The magnets of a small outer-rotor motor need a ring behind them that closes their field and holds them at up to 5,400 rpm. There are 28, each 10 mm long, 4.5 wide and 1.2 thick, with about 1 T at their faces. They are bonded inside the ring and leave a 0.3 mm air gap to a 43 mm stator.

Measured from the ring's front end, an aluminium hub fills its bore up to 2.6 mm with a seat of 45.97 mm. The magnets lie from 2.6 to 12.6, and the hub's teeth reach in between them up to 3.4. The hub's flange covers the front end. Around the ring is a fixed 49 mm opening, through which the whole rotor is also assembled; keep 0.3 mm of running gap there. It's dry inside, but the motor may be stored for months. Quantity: 2,000 a year.

The bore follows from the stack inside it: 43 + 2 × (0.3 + 1.2) = 46 mm. The outside follows from the 49 mm opening less the running gap: 48.4 mm. That leaves a wall of 1.2 mm, and the material has to make the most of it.

Half of each magnet's flux turns each way, so 2.25 mm of magnet at 1 T crowds into 1.2 mm of steel: 1.9 T. That is close to saturation, a price of the small diameter. Mild steel S235 carries it and costs little.

The ring is turned from tube, with bore and outside in one chucking, so the wall is even and the rotor needs little balancing. It is 12.6 mm long and ends level with the magnets. A 0.3 chamfer at the front of the bore leads it on to the hub, where it is bonded. Blackening with a thin film of oil protects it in storage and adds almost no thickness. The bore is degreased for bonding, and the oil is wiped on to the bare steel outside only after the glue has cured.

The model, in FreeCAD:

```python
"""Rotor yoke, with its front end at z = 0.
A name that ends in _Z is a station: the depth behind the actuator's mounting face, from which the yoke's length is worked out."""

import FreeCAD as App
import Part
from FreeCAD import Vector

EDGE, LEAD = 0.2, 0.3  # broken edge, lead-in chamfer
MAIN_W = 5
MAIN_Z = 3.5
CLAMP_T = 2.3
CLAMP_Z = MAIN_Z + MAIN_W
CLAMP_END_Z = CLAMP_Z + CLAMP_T
GEARS_Z = CLAMP_END_Z + 0.2
WASHER_T = 0.2
END_PLAY, SUN_PLAY = 0.1, 0.2  # end plays in the gearbox in front of the motor
SIDE = WASHER_T + END_PLAY
GAP = 0.3  # between pieces that turn past each other
OUT_PLANET_W = 8.5
OUT_PLANET_Z = GEARS_Z + SIDE
CAGE_PLATE_Z, CAGE_PLATE_T = OUT_PLANET_Z + OUT_PLANET_W + SIDE, 2
CAGE_END_Z = CAGE_PLATE_Z + CAGE_PLATE_T
SPIDER_Z = CAGE_END_Z + GAP
SPIDER_T = 2.5
SPIDER_END_Z = SPIDER_Z + SPIDER_T
IN_PLANET_W = 3.6
PIN_COLLAR_Z = SPIDER_END_Z + WASHER_T
IN_PLANET_Z = PIN_COLLAR_Z + SUN_PLAY
RING_END_Z = IN_PLANET_Z + IN_PLANET_W + SUN_PLAY
PARTITION_Z, PARTITION_T = RING_END_Z + GAP, 1
STATOR_D = 43
STACK_END_Z = 44
SHEET_T = 0.35
VARNISH = 0.01
SHEETS = 28
STACK_L = SHEETS * (SHEET_T + VARNISH) - VARNISH  # the stator's sheets are stacked to this length within half a sheet
STACK_Z = STACK_END_Z - STACK_L
AIR_GAP = 0.3
MAGNET_T = 1.2
MAGNET_L = 10
MAGNET_Z = STACK_Z + (STACK_L - MAGNET_L) / 2
ROTOR_D, YOKE_ID = 48.4, STATOR_D + 2 * (AIR_GAP + MAGNET_T)
HUB_Z = PARTITION_Z + PARTITION_T + GAP
HUB_LIP = 0.7


def contour(origin, *steps):
    """A turned contour as (radius, z) from the piece's front face, the station origin.
    A step is (diameter, from station, to station, chamfer at its front, chamfer at its rear); a bore's chamfers are negative."""
    points = []
    for d, start, end, front, rear in steps:
        a, b = start - origin, end - origin
        points += [(d / 2 - front, a), (d / 2, a + abs(front))] if front else [(d / 2, a)]
        points += [(d / 2, b - abs(rear)), (d / 2 - rear, b)] if rear else [(d / 2, b)]
    return [(round(r, 4), round(z, 4)) for r, z in points]


def section(outside, inside):
    """The half section between two contours, ready to revolve."""
    points = [Vector(r, 0, z) for r, z in outside + inside[::-1]]
    return Part.Face(Part.makePolygon(points + points[:1]))


YOKE_Z, YOKE_END_Z = HUB_Z + HUB_LIP, MAGNET_Z + MAGNET_L
YOKE_OUT = contour(YOKE_Z, (ROTOR_D, YOKE_Z, YOKE_END_Z, 0.1, EDGE))
YOKE_IN = contour(YOKE_Z, (YOKE_ID, YOKE_Z, YOKE_END_Z, -LEAD, 0))

yoke = section(YOKE_OUT, YOKE_IN).revolve(Vector(0, 0, 0), Vector(0, 0, 1), 360)

result = yoke
Part.show(result)
```
